- Holds a dome antenna out beside a rail car's side beam. We need 12 a year.
- Datum: the beam's centre line. The beam's bottom flange is 160 mm wide, and the bracket fixes to its flat underside.
- The antenna's M24 stud stands upright, 190.5 mm outboard of the datum. The antenna's round foot is 100 across and sits level with the flange's underside.
- The stud reaches 30 mm below the foot, and a thin nut must fit on it.
- The antenna weighs 1.5 kg. The real load is a boot: allow 1 kN at the outer edge.
- Open air, rain and track vibration; people work beside it.

A flat plate does this job, because the antenna's foot and the flange's underside share one level. I laser-cut it from 12 mm S355 and weld it under the flange. It laps the flange by 130 mm, from 50 inboard of the beam's centre line to the edge at 80, which gives long side welds.

The plate is 140 wide, 20 more than the foot on each side, and ends 260 from the datum. A boot on that end works at 180 mm from the flange's edge: 1,000 x 180 / 3,360 mm3 = 54 MPa, so no rib is needed. The 25 mm hole clears the M24 stud, and 12 mm of plate leaves 18 of the stud for the nut. The outer corners are rounded to 50 and the cut edges broken by 0.5, since people brush past.

CAD program (OpenSCAD, mm):

```openscad
// Antenna bracket.

$fn = 192;

LOCK_X = 2259 / 2;
PLATE = 12;  // thickness
EDGE_BREAK = 0.5;  // at 45 degrees, on the cut edges that a hand meets
DOME_X = 1320;
CLEAR_24 = 25;
DOME_AT_X = DOME_X - LOCK_X;

LEFT = -50;
RIGHT = 260;
WIDTH = 140;
CORNER_R = 50;
eps = 0.01;

// The plate's outline, drawn in by inset on all sides.
module outline(inset = 0) {
    hull() {
        translate([LEFT + inset, -WIDTH / 2 + inset])
            square([RIGHT - CORNER_R - LEFT - inset, WIDTH - 2 * inset]);
        for (side = [-1, 1])
            translate([RIGHT - CORNER_R, side * (WIDTH / 2 - CORNER_R)])
                circle(r = CORNER_R - inset);
    }
}

module antenna_bracket_blank() {
    hull() {
        linear_extrude(PLATE)
            outline(EDGE_BREAK);
        translate([0, 0, EDGE_BREAK])
            linear_extrude(PLATE - 2 * EDGE_BREAK)
                outline();
    }
}

difference() {
    antenna_bracket_blank();
    translate([DOME_AT_X, 0, -eps])
        cylinder(d = CLEAR_24, h = PLATE + 2 * eps);
}
```
